An air duct separates the inner and outer windings of a dry-type transformer coil, and a spacer is needed to hold it open at each of its four corners. The inner winding measures 117 x 164 mm outside with 18.5 mm corners; over the spacers, paper and then aluminium strip are wound tight to an inside shape of 133 x 204 mm with 37 mm corners, which leaves 8 mm of duct at the sides and 20 mm at front and rear. Coils are 254 mm high, run at up to 190 °C on average and 220 °C at the hottest spot, and rely on air rising through the duct for cooling; with two coils in each transformer, that makes 8,000 spacers a year.

Strip wound under tension pulls hardest at the corners, so the paper needs a continuous curve beneath it, while the air needs the space behind. The stick therefore has a curved back, 4 mm thick with a 37 mm outside radius, standing on three ribs.

The ribs are 4 mm thick and set at 0, 45 and 90° round the curve. They end on the inner winding's own outline, so they are about 4, 10 and 16 mm long as the duct widens from 8 to 20 mm. Air rises freely between them.

The section is the same over the full 254 mm, so the part is simply sawn from a pultrusion. At 8,000 a year that is about 2 km, enough to order a special section. High-temperature glass-polyester insulates and, in a grade rated for class 220 insulation, stands the 220 °C of the hottest spot; a grade good only for the 190 °C average won't do. Opposite-handed corners need no second profile: the stick is turned end for end.

CAD program (build123d, mm):

```python
"""Corner stick."""

from build123d import *

LEG = 88
STACK = 127
WINDOW_H = 256
INSULATOR_T = 1
WEDGE_GAP = 5
TUBE_PLAY = 2
PAPER = 1.5
SECONDARY_BUILD = 12
STICK_L, STICK_W, CORNER_WALL, CORNER_RIBS = 20, 8, 4, 3
BARRIER_R = 37
COIL_H = WINDOW_H - 2 * INSULATOR_T


def grown(outline, build):
    width, depth, radius = outline
    return width + 2 * build, depth + 2 * build, radius + build


TUBE_BORE = (LEG + TUBE_PLAY, STACK + 2 * WEDGE_GAP, WEDGE_GAP)  # width, depth, corner radius
SECONDARY_BORE = grown(TUBE_BORE, PAPER)
DUCT_BORE = grown(SECONDARY_BORE, SECONDARY_BUILD)
BARRIER_BORE = (DUCT_BORE[0] + 2 * STICK_W, DUCT_BORE[1] + 2 * STICK_L, BARRIER_R)

# Its curved back carries barrier and primary round a corner of the duct; its ribs stand on the secondary
width, depth, radius = BARRIER_BORE
centre = Vector(width / 2 - radius, depth / 2 - radius)
with BuildPart() as stick:
    with BuildSketch():
        RectangleRounded(*BARRIER_BORE)
        RectangleRounded(*grown(BARRIER_BORE, -CORNER_WALL), mode=Mode.SUBTRACT)
        with Locations(centre), PolarLocations(radius / 2, CORNER_RIBS, angular_range=90, endpoint=True):
            Rectangle(radius - CORNER_WALL, CORNER_WALL)
        RectangleRounded(*DUCT_BORE, mode=Mode.SUBTRACT)
        with Locations(centre - (CORNER_WALL / 2, CORNER_WALL / 2)):
            Rectangle(width, depth, align=Align.MIN, mode=Mode.INTERSECT)
    extrude(amount=COIL_H / 2, both=True)

result = stick.part
```
